The battery box of a small rover hangs between the two side beams of the body on a pair of cross rails. This is the front one, and it also locates the box.

Datum: midway between the beams, on their upper faces, in the plane of the box's front face. x is to the right as seen from the front, y to the rear, z up.

- The beams run along y at x ±130, 15 mm wide. The slot in the top of each takes an M3 nut anywhere along it.
- The box rests on the rail and stands against it with its front face. It has 3.4 mm holes in that face at x -91 and +79, 11 mm above its underside.
- A switch and a voltmeter fill the box's front from 28 mm above its underside; keep below them.
- Share of the load: 6 N, bumps included.
- 20 a year, from a shop with saw and drill.

The rail has to carry the box from below and stop it in front, which is just what an angle section does. I take 20 x 20 x 2 mm aluminium 6063 and saw it to 275 mm, so that it covers the full width of both beams.

With 6 N in the middle of a 260 mm span, the moment is 6 × 260 / 4 = 390 N mm. The section modulus is about 200 mm³, so the stress is only 2 MPa. The size comes from the seat that the box needs.

There are four 3.4 mm holes. Two in the flat leg, at x ±130, take screws into the slot nuts. Two in the upright leg, at x -91 and +79, stand 13 mm above the beams: the 2 mm leg plus the box's 11. The upright ends 18 mm above the box's underside, clear of switch and voltmeter. Sawing and drilling are all it needs.

The part in CadQuery (millimetres):

```python
"""Front angle. y = 0 is the front of the upright leg, 2 mm ahead of the box's front face, the brief's datum."""

import cadquery as cq

M3_HOLE = 3.4
BEAM = 15
CROSS_BEAM_L = 245
SIDE_X = (CROSS_BEAM_L + BEAM) / 2
ANGLE, ANGLE_T, ANGLE_L = 20, 2, CROSS_BEAM_L + 2 * BEAM
ANGLE_HOLE = 12
BOX_X = 6                                       # middle of the lower front edge
BOX_SCREWS = (-85, 85)
BOX_SCREW_Z = 11

angle = (
    cq.Workplane("YZ")
    .polyline([(0, 0), (ANGLE, 0), (ANGLE, ANGLE_T), (ANGLE_T, ANGLE_T), (ANGLE_T, ANGLE), (0, ANGLE)])
    .close()
    .extrude(ANGLE_L / 2, both=True)
)

foot_holes = (
    cq.Workplane("XY")
    .pushPoints([(s * SIDE_X, ANGLE_HOLE) for s in (1, -1)])
    .circle(M3_HOLE / 2)
    .extrude(ANGLE_T)
)

box_holes = (
    cq.Workplane("XZ")
    .pushPoints([(-BOX_X - x, ANGLE_T + BOX_SCREW_Z) for x in BOX_SCREWS])
    .circle(M3_HOLE / 2)
    .extrude(-ANGLE_T)
)

result = angle.cut(foot_holes).cut(box_holes)
```
